- Side arm of a fork that holds a drone's camera at both ends of its tilt axis. One design should serve both sides, turned over: 200,000 a year.
- Datum: camera centre, x outward along the tilt axis, y forward.
- Camera: its flat side turns at x = 25.5.
- One side carries the tilt motor: 28 mm across, face at x = 32.5, three M2 holes on a 16 mm circle, one straight ahead. Its 6 mm hollow shaft takes a thin lead that arrives from the rear.
- The other side carries a bearing, 7 mm across and 3 mm wide, from x = 32.5 outward, and a ring weight of 29 x 4 mm against x = 32.5.
- Fork's cross-piece: a tongue 11.4 mm high and 7 mm long, centred at y = -35, ending at x = 31.9, with two holes for 2.2 mm screws at z = ±2.7.
- A trim disc, 22 x 1.5 mm, hides the motor screws.
- About 6 N at the axis in a hard landing; flex blurs the picture.

One shape for both sides saves a mould, so I make the arm symmetrical above and below the axis and give it every seat that either side needs. Glass-filled nylon keeps it stiff.

It's a shell with 1.6 mm walls, open toward the camera, which a plain two-plate mould can form. The inner edge is at x = 26.2, 0.7 mm clear of the turning camera. A cone round the axis narrows from 43.6 to 26 mm across, and a box 15 mm high runs back from it over the tongue.

Round the axis the plastic is 3.9 mm thick, from x = 32.5 to 36.4. That takes the 3 mm bearing with a smaller hole behind it. The bearing's own hole is 7.1 mm across, a loose fit, so the bearing is glued in, and the glue sets with the camera in place to keep it in line with the motor. The motor's screw heads are sunk, with 1.7 mm under them, so M2 x 4 screws get 2.3 mm of thread. A slot 3.2 mm wide leads the camera's wires from the rear to the hollow shaft. The trim disc sits in a recess 0.6 mm deep and covers the motor's screws.

CAD program (CadQuery, mm):

```python
"""Roll arm. One side of the fork, with its cone. The right one carries the pitch motor, the left one the pivot's bearing and the counterweight."""

import math
import cadquery as cq

BALL_Y = 131
GM_PCD = 16
PITCH_OUT = 32.5
CHEEK_IN = 26.2
CHEEK_OUT = 37
CAP_D = 22
FORK_Y, FORK_HIGH = 96, 15
CLEAR = 2.5


def polar(r, degrees):
    return r * math.cos(math.radians(degrees)), r * math.sin(math.radians(degrees))


def peg(d, start, end):
    """A round peg or hole about the x axis, d across."""
    return cq.Workplane("YZ", origin=(start, 0, 0)).circle(d / 2).extrude(end - start)


def turned(corners, at=(0, 0)):
    """The outline (x, radius) revolved about an axis along x through at (y, z)."""
    return cq.Workplane("XY", origin=(0, *at)).polyline(corners).close().revolve(360, (0, 0, 0), (1, 0, 0))


MOUNT_SCREWS = [polar(GM_PCD / 2, a) for a in (90, 210, 330)]
GM_CLEAR = 2.3
FORK_AT = FORK_Y - BALL_Y
TONGUE, CHEEK_WALL = (FORK_HIGH - 3.6, 7), 1.6  # the yoke's ends, which go into the roll arms
TONGUE_END = CHEEK_OUT - 1.5 - 3.6
PIVOT = (7, 3, 3)
CHEEK_R = (21.8, 13)

outer = CHEEK_OUT - 1.5
rear = FORK_AT - TONGUE[1] / 2 - 0.2 - CHEEK_WALL
slant = (CHEEK_R[0] - CHEEK_R[1]) / (CHEEK_OUT - CHEEK_IN)


def cheek_body():
    shoulder = (CHEEK_IN + 0.8, CHEEK_R[0] - 0.05)
    run, rise = CHEEK_OUT - shoulder[0], shoulder[1] - CHEEK_R[1]
    side = math.hypot(run, rise)
    cone = (
        cq.Workplane("XY")
        .moveTo(CHEEK_IN, 0)
        .lineTo(CHEEK_IN, CHEEK_R[0])
        .lineTo(*shoulder)
        .lineTo(CHEEK_OUT - run / side, CHEEK_R[1] + rise / side)
        .tangentArcPoint((CHEEK_OUT, CHEEK_R[1] - 1), relative=False)
        .lineTo(CHEEK_OUT, 0)
        .close()
        .revolve(360, (0, 0, 0), (1, 0, 0))
    )
    bar = (
        cq.Workplane("YZ", origin=(CHEEK_IN, (rear - 10) / 2, 0))
        .placeSketch(cq.Sketch().rect(-10 - rear, FORK_HIGH).vertices().fillet(1.5))
        .extrude(outer - CHEEK_IN, taper=1)
    )
    return cone.union(bar)


def cheek_hollow(wall):
    floor = PITCH_OUT
    cone = turned([
        (CHEEK_IN - 1, 0),
        (CHEEK_IN - 1, CHEEK_R[0] + slant - wall * 1.1),
        (floor, CHEEK_R[1] + slant * (CHEEK_OUT - floor) - wall * 1.1),
        (floor, 0),
    ])
    bar = (
        cq.Workplane("YZ", origin=(CHEEK_IN - 1, (rear + wall - 10) / 2, 0))
        .rect(-10 - rear - wall, FORK_HIGH - 2 * wall)
        .extrude(outer - wall - CHEEK_IN + 1, taper=0.7)
        .cut(
            cq.Workplane("XY", origin=(floor - 0.3, -CHEEK_R[1] - 1, -20))
            .box(20, CHEEK_R[1] + 1, 40, centered=False)
        )
    )
    tongue_stop = (
        cq.Workplane("XY", origin=(TONGUE_END, -60, -20))
        .box(20, FORK_AT + 3.4 + 60, 40, centered=False)
    )
    return cone.union(bar).cut(tongue_stop)


arm = (
    cheek_body()
    .cut(cheek_hollow(CHEEK_WALL))
    .cut(peg(CAP_D + 0.1, CHEEK_OUT - 0.6, CHEEK_OUT + 1))
    .cut(peg(PIVOT[0] + 0.1, PITCH_OUT - 1, PITCH_OUT + PIVOT[2]))
    .cut(peg(PIVOT[0] - 1.6, PITCH_OUT, CHEEK_OUT))
)

# for the camera's lead
lead = (
    cq.Workplane("XY")
    .polyline([
        (PITCH_OUT - 1, 0),
        (PITCH_OUT + 2.9, 0),
        (PITCH_OUT + 2.9, -10.5),
        (PITCH_OUT + 1.4, -13.5),
        (PITCH_OUT + 1.4, -18),
        (PITCH_OUT - 1, -18),
    ])
    .close()
    .extrude(1.6, both=True)
)
arm = arm.cut(lead)

screws = [(at, GM_CLEAR, PITCH_OUT + 1.7) for at in MOUNT_SCREWS]
screws += [((z, FORK_AT), CLEAR, TONGUE_END + 1.6) for z in (-2.7, 2.7)]
for (z, y), d, seat in screws:
    arm = arm.cut(turned([
        (seat - 2.2, 0),
        (seat - 2.2, d / 2),
        (seat, d / 2),
        (seat, 2.2),
        (CHEEK_OUT + 1, 2.25),
        (CHEEK_OUT + 1, 0),
    ], (y, z)))

result = arm
```
